Three of these stand side by side behind a robot's tank and hold up its screen head, so 1,800 are needed a year. Each rises from a 5 mm foot plate, whose top is the datum, to a crossbar or a corner piece, both 25 deep fore and aft with their undersides 515 up; the corner pieces are 40 across, and the middle leg also hides three cables of 4 to 6 mm, which enter by a 19 mm hole in the foot plate. People drag the robot by its head with up to 200 N, fore and aft, 665 above the foot plate, and one leg may have to take all of it; the surface is wiped with disinfectant.

The pull gives 200 × 665 = 133,000 N mm at the foot, and the cables ask for a hollow section. A stock rectangular tube answers both: S235, 40 × 25 with a 1.5 wall, sawn square to 515.

It stands with its 40 side across the robot, so it matches the crossbar and corners face to face, and the welds can be ground flush. Fore and aft its section modulus, rounded corners included, is about 1,500 mm³, so one leg alone sees 89 MPa, well below the steel's 235.

The bore is 37 × 22, ample for the three cables. No holes are drilled, since the cables enter and leave by the ends. The legs are powder-coated together with the welded frame.

CAD program (build123d, mm):

```python
"""Frame leg."""

from build123d import *

UPPER_TOP = 352
FRAME_TOP = 912
TUBE = (40, 25)
TUBE_WALL = 1.5
TUBE_R = 2
FOOT_T = 5
LEG_L = FRAME_TOP - TUBE[0] - UPPER_TOP - FOOT_T


def rects(w, h, r=0, *points):
    with BuildSketch() as s:
        with Locations(*(points or [(0, 0)])):
            if 2 * r >= min(w, h):
                SlotOverall(max(w, h), min(w, h), rotation=90 * (h > w))
            elif r:
                RectangleRounded(w, h, r)
            else:
                Rectangle(w, h)
    return s.sketch


length = LEG_L

with BuildPart() as p:
    extrude(rects(*TUBE, TUBE_R), length)
    extrude(rects(TUBE[0] - 2 * TUBE_WALL, TUBE[1] - 2 * TUBE_WALL, TUBE_R - TUBE_WALL), length, mode=Mode.SUBTRACT)

result = p.part
```
